When a hand-launched drone loses its camera in a rough landing, its bare belly meets the ground. We need a cushion there.

Measure x forward from the wing's trailing edge and z up from the belly. The pod's 0.9 mm nylon floor steps up to leave a recess from x = 87.9 to 270.1, 7.05 mm deep and open at both flanks. The pod is 65 mm wide at the recess's rear end, 80 at x = 165 and 86 at its front end, with lower corners of 8 mm radius. Its underside rises by 0.6 degrees from the middle to each side. The recess's roof and ends are drafted by the same angle, and lie up to 0.5 mm further out at the flanks than in the middle. The outside must carry on flush, with nothing to catch in grass.

At worst 1.9 kg arrives at 6 m/s, which is 34 J. The pod can flex, but its floor should not take the first blow. Expect wet ground and gravel. 400 a year.

Seven millimetres can't absorb 34 J: over 5 mm of crush that would average 34 / 0.005 = 6,800 N. So the pad's task is to blunt and spread the blow while the pod flexes, and a drop test must show how much gets through.

I make it of polyurethane foam that rises in a shut mould. The mould gives it a closed skin against water and gravel, and the pod's curved outside in the same step.

It fills the recess, 182 mm long and 7 thick, and runs across the full width round both lower corners, so a landing on either corner also meets foam. Twenty-seven cells, 16 mm square and 3.5 deep, open toward the pod. The 4 mm walls between them give before the nylon floor does, and up to 3.5 mm of foam stays whole underneath. The cells taper, so they leave the mould. The pad is bonded in by the tops of its walls and its rim. Its top is flat and the recess's roof is not, so the glue line grows from under 0.1 mm in the middle to 0.5 at the flanks, and the adhesive must be one that fills such a gap. The pad's ends slope in a little toward the ground, so as drawn a groove stays open across the skin at each end, about 0.5 mm wide in the middle and 0.8 toward the flanks. Grass could catch there, so the groove must be filled flush with the same adhesive.

CAD program (FreeCAD, mm):

```python
"""Belly pad. Skinned polyurethane foam. It takes the landing when the payload has been knocked off, and the blow when the aircraft falls onto its side."""

import math
import FreeCAD as App
import Part
from FreeCAD import Vector

DRAFT = 0.6  # degrees, on all that is moulded
SLANT = math.tan(math.radians(DRAFT))
LEAD_IN = 0.4
REAR_ROWS = [(3, 2.6, 0, 110, 2.3), (30, 13.5, 0, 112, 5.5), (57, 23.5, 0, 115, 7.5), (84, 31.5, 0, 119, 8), (111, 36.5, 0, 124, 8), (138, 39, 0, 127, 8), (165, 40, 0, 128, 8)]
FRONT_ROWS = [(165, 40, 0, 128, 8), (360, 46, 0, 128, 8)]
BAY_X0 = 165
BAY_X1 = 360
BELLY_PAD_X, BELLY_PAD_T, PAD_CELL = (88, 270), 7, (16, 4, 3.5)  # it lies flush, in the pod's colour; its cells' size, walls and depth
PACK_X = 261.5


def crowned(x, half, bottom, top, radius):
    """A section across the pod at x, whose top and bottom fall away from the middle by the draft."""
    low, high = bottom + half * SLANT, top - half * SLANT
    reach = radius * math.tan(math.radians(45 - DRAFT / 2))  # from a corner to the ends of its rounding
    inner = half - reach * math.cos(math.radians(DRAFT))
    rise = reach * math.sin(math.radians(DRAFT))
    diagonal = math.hypot(radius, reach)
    mid_y = half - radius + radius * radius / diagonal
    mid_z = reach - radius * reach / diagonal
    right = [
        (0, bottom), (inner, low - rise), (mid_y, low + mid_z), (half, low + reach),
        (half, high - reach), (mid_y, high - mid_z), (inner, high + rise), (0, top),
    ]
    left = [(-y, z) for y, z in right[::-1]]
    edges = []
    for side in (right, left):
        p = [Vector(x, y, z) for y, z in side]
        edges += [
            Part.LineSegment(p[0], p[1]).toShape(),
            Part.Arc(p[1], p[2], p[3]).toShape(),
            Part.LineSegment(p[3], p[4]).toShape(),
            Part.Arc(p[4], p[5], p[6]).toShape(),
            Part.LineSegment(p[6], p[7]).toShape(),
        ]
    return Part.Wire(edges)


def hull(rows):
    """The pod's body through the rows."""
    sections = [crowned(x, half, bottom, top, min(radius, 0.85 * half)) for x, half, bottom, top, radius in rows]
    return Part.makeLoft(sections, True, len(rows) == 2, False, 8)


def rounded_square(size, radius, z):
    """A square with rounded corners about the z axis, at height z."""
    half = size / 2
    flat = half - radius
    mid = flat + radius * math.sqrt(0.5)
    edges = []
    for k in range(4):
        turn = App.Rotation(Vector(0, 0, 1), 90 * k)
        a, b, c, d = [turn.multVec(Vector(x, y, z)) for x, y in ((half, -flat), (half, flat), (mid, mid), (flat, half))]
        edges += [Part.LineSegment(a, b).toShape(), Part.Arc(b, c, d).toShape()]
    return Part.Wire(edges)


FLANK_ANGLE = math.degrees(math.atan2(FRONT_ROWS[1][1] - FRONT_ROWS[0][1], BAY_X1 - BAY_X0))
FLANK_Y = FRONT_ROWS[0][1] + (PACK_X - BAY_X0) * math.tan(math.radians(FLANK_ANGLE))

(rear, front), (cell, wall, deep) = BELLY_PAD_X, PAD_CELL
pad = hull(REAR_ROWS).fuse(hull(FRONT_ROWS))

reach_y = FLANK_Y + 1
outline = [(rear + LEAD_IN, -1), (front - LEAD_IN, -1), (front, BELLY_PAD_T), (rear, BELLY_PAD_T), (rear + LEAD_IN, -1)]
profile = Part.Face(Part.makePolygon([Vector(x, -reach_y, z) for x, z in outline]))
pad = pad.common(profile.extrude(Vector(0, 2 * reach_y, 0)))

# the walls between its cells give before the pod's floor does
shrink = deep * math.tan(math.radians(2 * DRAFT))
pocket = Part.makeLoft([
    rounded_square(cell, wall / 2, BELLY_PAD_T),
    rounded_square(cell - 2 * shrink, wall / 2 - shrink, BELLY_PAD_T - deep),
], True, True)
pitch = cell + wall
columns = int((front - rear) // pitch)
pockets = [
    pocket.translated(Vector((rear + front) / 2 + (i - (columns - 1) / 2) * pitch, j * pitch, 0))
    for i in range(columns)
    for j in (-1, 0, 1)
]
pad = pad.cut(pockets)

result = pad.removeSplitter()
Part.show(result)
```
